On top of a robot's forearm, customers connect their own tools. This part holds the connections.

Positions are in mm from the middle of a flat recess, 47 by 61 with corners of radius 4.5.

1. The recess has M3 threads at (±18.5, ±25.5).
2. The casting is open below four air ports at (14, −15), (−12, −15), (−15, 2) and (−12, 17), and below a socket at (4, 7).
3. Each port joins two fittings, one from above and one from below. Both have M5 threads 3 mm long and seal on their shoulders.
4. The socket has an M12 x 1 thread, 8 mm long, and goes in from above.
5. Air at up to 0.39 MPa. Hoses and plugs are changed by hand, often.
6. The plate may stand above the recess, but every gram here loads the arm.

We need 1,500 a year.

Two fittings meet in each port, and each brings 3 mm of thread. The plate must be thicker than 6 mm or they would butt before their shoulders seal. A 6.35 mm plate leaves 0.35 mm between them. One M5 thread right through then serves both sides, with no cross drillings and no manifold.

The socket gets six turns of its M12 x 1 thread in the same thickness, so it needs no nut underneath.

Aluminium 6061 keeps the plate light; steel would weigh almost three times as much. It is laser-cut, drilled and tapped in a jig, and anodised, since hands and fittings wear it. The outline is 46 by 60 mm with 4 mm corners, which drops into the recess with 0.5 mm all round. Four 3.4 mm holes take the M3 screws.

The model, in FreeCAD:

```python
"""Service plate."""

import FreeCAD as App
import Part
from FreeCAD import Vector

CLEAR = {2: 2.4, 2.5: 2.9, 3: 3.4, 4: 4.5, 5: 5.5, 6: 6.6, 8: 9, 10: 12}


def corners(a, b, x=0, y=0):
    return [(x - a, y - b), (x + a, y - b), (x + a, y + b), (x - a, y + b)]


SERVICE_PLATE = (46, 60)
SERVICE_SPOTS = corners(18.5, 25.5)
USER_SOCKET, AIR_PORTS = (4, 7), [(14, -15), (-12, -15), (-15, 2), (-12, 17)]


def rod(d, start, end, spots=((0, 0),)):
    """A cylinder at each spot, from start to end along Z."""
    return [Part.makeCylinder(d / 2, end - start, Vector(x, y, start)) for x, y in spots]


SERVICE_T = 6.35
SERVICE_HOLES = [(5, AIR_PORTS), (12, [USER_SOCKET]), (CLEAR[3], SERVICE_SPOTS)]

width, length = SERVICE_PLATE
plate = Part.makeBox(width, length, SERVICE_T, Vector(-width / 2, -length / 2, 0))
plate = plate.makeFillet(4, [e for e in plate.Edges if e.BoundBox.ZLength > SERVICE_T / 2])

for d, spots in SERVICE_HOLES:
    plate = plate.cut(rod(d, -1, SERVICE_T + 1, spots))

result = plate
Part.show(result)
```
